Two parallel carbon tubes carry a camera ahead of a robot. At three stations they lie in a lower half clamp; this part closes it from above.

Interfaces, from the plane of the tubes' axes and the midline between them:
- Tubes: 20 mm outside, 16 mm inside, axes at ±32 mm.
- Lower half: 92 mm wide, 8 mm thick, top face 0.5 mm below the axes, M4 threads at ±15 mm.
- A cable runs along the outer side of one tube, so nothing may project more than 48 mm from the midline.

Duty:
- About 10 N at the worst station at rest, several times that when the robot steps hard.
- The tubes must not slip or turn, and can be reset by hand.

15 a year.

One cap grips both tubes, which also keeps them parallel. It is profiled from 8 mm 6061 flat bar, as thick as the half below, with both seats cut to the tube's 20 mm.

The cap starts 0.5 mm from the tubes' axes, so 1 mm stays open between the halves and the screws' force reaches the tubes.

Both screws pass between the tubes, at ±15 mm, through 4.5 mm holes. That pulls evenly on both seats and keeps screw heads away from the cable side. The hole's edge stays 4.75 mm from the tube.

The cap is 14 mm high from the axes, which leaves 4 mm over each tube. That suits the camera's load of tens of newtons, but not screws at full torque. It is 92 mm wide, 46 mm from the midline, with 4 mm radii on the outer corners where the cable passes.

Tighten the screws to 0.5 N m, no more. They pull 17 mm inside the tubes' axes and so bend the cap at their holes, where a section 3.5 mm wide and 13.5 mm high is left. An M4's usual 3 N m, about 3.75 kN a screw, would put 600 MPa there, and 6061-T6 yields at about 240 MPa. At 0.5 N m each screw pulls about 625 N, which gives 100 MPa. With a friction of 0.2, each tube then holds about 250 N against slipping at each station.

The part in FreeCAD (millimetres):

```python
"""Boom cap, drawn upside down: the tubes' axes lie on y = 0, and the side that is on top in use faces -y."""

import FreeCAD as App
import Part
from FreeCAD import Vector

CLEAR = {2: 2.2, 2.5: 2.9, 3: 3.4, 4: 4.5, 5: 5.5, 6: 6.6}
CLAMP_SPLIT = 0.5
BOOM_D = 20
BOOM_X = 32
BOOM_PLATE_T = 8
BOOM_PLATE_W = 92
BOOM_CAP_H = 14
BOOM_SCREW_X = 15


def boom_half(height):
    """Half of a clamp on both boom tubes, hanging below their axes."""
    half = Part.makeBox(BOOM_PLATE_W, height - CLAMP_SPLIT, BOOM_PLATE_T,
                        Vector(-BOOM_PLATE_W / 2, -height, -BOOM_PLATE_T / 2))
    corners = [e for e in half.Edges
               if abs(abs(e.CenterOfMass.x) - BOOM_PLATE_W / 2) < 1e-6
               and abs(e.CenterOfMass.y + height) < 1e-6]
    half = half.makeFillet(4, corners)
    tubes = [Part.makeCylinder(BOOM_D / 2, BOOM_PLATE_T + 2, Vector(s * BOOM_X, 0, -BOOM_PLATE_T / 2 - 1))
             for s in (-1, 1)]
    return half.cut(tubes)


BOOM_SCREW_PLACES = [Vector(s * BOOM_SCREW_X, -CLAMP_SPLIT, 0) for s in (-1, 1)]

cap = boom_half(BOOM_CAP_H)
cap = cap.cut([Part.makeCylinder(CLEAR[4] / 2, BOOM_CAP_H, place, Vector(0, -1, 0))
               for place in BOOM_SCREW_PLACES])

result = cap
Part.show(result)
```
